- Holds two inductive switches that sense the ends of a lift's 60 mm stroke.
- Datum: midway between two M5 threads, 20 apart, on top of the lift's base. "Out" is square to their line; the base ends 21 out.
- A steel flag moves with the lift, its outer face 4 out. Its lower edge is 50 up with the lift down, and 110 with it raised.
- Each switch is 30 wide, 18 high and 10 deep, and needs 4 mm to the flag. Two M3 screws, 12 apart, sit 4 off its middle.
- The lower switch sets 3 before the bottom. The upper lets go 3 before the top, which happens once the edge is 5 past it.
- A cover, 35 up, is later lowered over the bracket. Its slot is 48 × 7, centred 19.5 out.
- 300 a year.

An L of 3 mm DC01, laser cut, bent once and zinc plated, holds two light switches firmly and takes their M3 threads directly.

Flag, gap and switch depth add up to 4 + 4 + 10 = 18, so the upright's face stands 18 out. The foot turns inward under the flag, with 5.5 mm holes for the two M5 screws.

The switch heights follow from the flag's edge. The lower one is at 50 + 3 = 53. The upper one is at 50 + 57 − 5 = 102.

The cover's slot settles the rest. The upright is 44 wide and 3 thick, which leaves 2 all round. Nothing else stands out from it, so the cover slides down over it before the switches go on. It ends at 118, above the upper switch's top edge at 111.

CAD program (build123d, mm):

```python
"""Limit bracket. It stands on z = 0. The upright's inner face is x = 0, 18 out from the brief's datum, and out is -x."""

from build123d import *

SKIRT_Z = 22
CLEAR = {3: 3.4, 4: 4.5, 5: 5.5, 6: 6.6, 8: 9}
STIFF_T = 3
BASE_T = 6
FLOOR = SKIRT_Z + BASE_T
STROKE = 60
LIFT_BASE_T = 25
GEAR_Z = FLOOR + LIFT_BASE_T
PLATE_Z = 165
PLATE_Y = 217
SWITCH = (30, 18, 10)
SWITCH_PITCH = 12
SWITCH_GAP = 4
SWITCH_LAG = 5  # it lets go only when a flag's edge has passed its eye by this much
LIMIT_X, LIMIT_W, LIMIT_SCREWS, LIMIT_EARLY = 69, 44, (-10, 10), 3  # this far before their stops, the flag has set the lower switch and freed the upper one
VANE_Y = -PLATE_Y - 3
VANE_H = 62
LIMIT_SPINE = [(30, 1.5, 0), (-1.5, 1.5, 3), (-1.5, 118, 0)]
LIMIT_Y = VANE_Y - SWITCH_GAP - SWITCH[2]
LIMITS = [PLATE_Z - VANE_H + lift - GEAR_Z for lift in (LIMIT_EARLY, STROKE - LIMIT_EARLY - SWITCH_LAG)]  # lower, upper
UNDER = (Align.CENTER, Align.CENTER, Align.MAX)


def sheet_section(spine, thickness, width):
    """The section of a folded sheet at y = -width / 2, facing +y."""
    corners = [Vector(x, -width / 2, z) for x, z, _ in spine]
    ways = [(b - a).normalized() for a, b in zip(corners, corners[1:])]
    sides = []
    for shift in (thickness / 2, -thickness / 2):
        aside = [Vector(-way.Z, 0, way.X) * shift for way in ways]
        here, edges = corners[0] + aside[0], []
        for k in range(1, len(ways)):
            before, after, radius = ways[k - 1], ways[k], spine[k][2] + thickness / 2
            centre = corners[k] + (after - before) * radius
            start, end = corners[k] - before * radius + aside[k - 1], corners[k] + after * radius + aside[k]
            edges += [Edge.make_line(here, start), Edge.make_three_point_arc(start, centre + (before - after).normalized() * (start - centre).length, end)]
            here = end
        sides.append([*edges, Edge.make_line(here, corners[-1] + aside[-1])])
    return Face(Wire([*sides[0], Edge.make_line(sides[0][-1] @ 1, sides[1][-1] @ 1), *sides[1], Edge.make_line(sides[1][0] @ 0, sides[0][0] @ 0)]))


def drill(places, d, top, depth=None):
    """Holes down from z = top, right through unless a depth is given."""
    with Locations([(x, y, top) for x, y in places]):
        Cylinder(d / 2, depth or 300, align=UNDER, mode=Mode.SUBTRACT)


def pierce(plane, places, d, depth):
    """Holes through a wall that lies within depth of the plane."""
    with Locations([plane.location * Pos(u, v) for u, v in places]):
        Cylinder(d / 2, 2 * depth, mode=Mode.SUBTRACT)


LIMIT_FEET = [(LIMIT_X + u, LIMIT_Y + 18) for u in LIMIT_SCREWS]
SWITCH_HOLES = [(-SWITCH_PITCH / 2 - 4, 0), (SWITCH_PITCH / 2 - 4, 0)]
UPRIGHT = Plane((0, 0, 0), (0, 1, 0), (1, 0, 0))  # the face of a folded bracket's upright

with BuildPart() as bracket:
    extrude(sheet_section(LIMIT_SPINE, STIFF_T, LIMIT_W), amount=LIMIT_W, dir=(0, 1, 0))
    drill([(LIMIT_FEET[0][1] - LIMIT_Y, v) for v in LIMIT_SCREWS], CLEAR[5], STIFF_T)
    pierce(UPRIGHT, [(u, up) for up in LIMITS for u, _ in SWITCH_HOLES], 3, 2 * STIFF_T)

result = bracket.part
```
